- A clamp that holds a drone's leg against a flat face and cannot slip along or round the leg. Four hang the spray tank; two hold radar plates.
- Datum: the flat face, z = 0. The leg, a 20 x 1 mm aluminium tube, lies on it.
- The leg has a 5 mm hole in the side farthest from the face.
- Two M4 screws, 18 mm to each side of the leg's axis. In the tank they enter inserts that stand 0.5 mm proud of the face; in the radar plates the threads are flush.
- Load: 15.5 kg on four clamps at 4 g, on legs that lean 21.5 degrees from upright, so about 165 N each along the leg.
- Pesticide, vibration, daily rinsing.
- 6,000 a year, one part for both uses.

Friction alone might creep under vibration, so the clamp has its own peg. It stands inside the crown, 4.8 mm across, and enters the leg's hole by 3 mm. Along the leg, 165 N on its 17 mm² makes under 10 MPa. Moulding the peg in one piece with the saddle leaves no loose pin to lose.

PA6-GF30 resists creep well enough, and at this volume an injection mould pays. The core that forms the seat forms the peg too.

The arch is 3.2 mm thick and 22 mm wide along the leg. Its feet are 4.5 mm thick and begin 0.5 mm above the face, which suits both uses. On the tank the proud inserts fill that gap, and the screws pull solidly. On a flat plate the screws close it and spring the arch onto the tube.

The model, in CadQuery:

```python
"""Pegged saddle. Its peg hangs the tank on a leg, or keeps a radar from twisting"""

import cadquery as cq

DRAFT = 1.5
LEG_D = 20
SADDLE_W, SADDLE_SCREW, SADDLE_FOOT, SADDLE_GAP = 22, 18, 4.5, 0.5
PEG_D = 5  # the leg's hole for the peg


def turned(*profile):
    """A solid of revolution from (radius, z) corners."""
    return cq.Workplane("XZ").polyline(profile).close().revolve(360, (0, 0, 0), (0, 1, 0))


def arch(r, flare):
    """A round top on legs that spread by the flare down to z = 0."""
    return (
        cq.Workplane("XZ")
        .moveTo(-r - flare, 0)
        .lineTo(r + flare, 0)
        .lineTo(r, LEG_D / 2)
        .threePointArc((0, LEG_D / 2 + r), (-r, LEG_D / 2))
        .close()
        .extrude(SADDLE_W, both=True)
    )


def saddle_seat():
    return arch(LEG_D / 2, 0.2)


def peg():
    r = PEG_D / 2 - 0.1
    return turned((0, LEG_D - 3), (r - 0.5, LEG_D - 3), (r - 0.05, LEG_D - 2.5), (r, LEG_D + 1), (0, LEG_D + 1))


foot = cq.Workplane("XY").box(60, 2 * SADDLE_W, SADDLE_GAP + SADDLE_FOOT, centered=(True, True, False))
oblong = cq.Sketch().rect(2 * SADDLE_SCREW + 11, SADDLE_W).vertices().fillet(5)
envelope = (
    cq.Workplane("XY", origin=(0, 0, SADDLE_GAP))
    .placeSketch(oblong)
    .extrude(26 - SADDLE_GAP, taper=DRAFT)
)
screw_hole = turned((0, 0), (2.2, 0), (2.3, 6), (0, 6))

result = (
    arch(LEG_D / 2 + 3.2, 0.3)
    .union(foot)
    .intersect(envelope)
    .cut(saddle_seat())
    .union(peg())
    .cut(screw_hole.translate((-SADDLE_SCREW, 0, 0)))
    .cut(screw_hole.translate((SADDLE_SCREW, 0, 0)))
)
```
